A robot's base joint ends its swing when a screw head on the arm strikes a steel tab in the side of the top plate. Something must cushion the tab from behind.

- Pocket in the plate: 40 mm long, 20 mm high, open above and below, 6 mm deep.
- Tab: 37 × 19 mm, 3 mm thick, centred in the pocket. Its face must not stand out beyond the plate's side.
- Two M4 screws, 25 mm apart on the pocket's centre line, pass through tab and cushion into the plate.
- Load: 304 N m from the drive at a lever of 88 mm, so about 3,450 N square to the tab, midway between the screws and near its upper edge.
- Indoors, with traces of grease.
- 1,200 a year.

The cushion has to give a little under 3,450 N and survive grease, so it is nitrile rubber (NBR). It is a flat shape, and laser cutting from sheet needs no tool.

The pocket is 6 mm deep and the tab takes 3 mm. I use all of the remaining 3 mm, which puts the tab's face flush with the plate.

The outline is the tab's own, 37 × 19 mm with 1 mm corners, so the steel is backed right to its edges. That leaves 1.5 mm at each end of the pocket for the rubber to bulge into. Two Ø4.5 holes, 25 mm apart, let the M4 screws through.

Less the holes, about 670 mm² carry the load: 3,450/670 = 5.1 MPa on average. The blow lands near the upper edge, so the pressure is higher there. The buffer is for holding the drive's torque, not for stopping an arm at full speed.

The part in CadQuery (millimetres):

```python
"""Buffer."""

import cadquery as cq

CLEAR = {3: 3.4, 4: 4.5, 5: 5.5, 6: 6.6, 8: 9}
TAB_W = 37
TAB_H = 19
TAB_PITCH = 25
BUFFER_T = 3  # rubber behind the tab

TAB_SCREWS = [(-TAB_PITCH / 2, 0), (TAB_PITCH / 2, 0)]
thickness = BUFFER_T

tab = (
    cq.Workplane("XY")
    .rect(TAB_W, TAB_H)
    .extrude(thickness)
    .edges("|Z")
    .fillet(1)
    .faces(">Z")
    .workplane(origin=(0, 0, thickness))
    .pushPoints(TAB_SCREWS)
    .hole(CLEAR[4])
)

result = tab
```
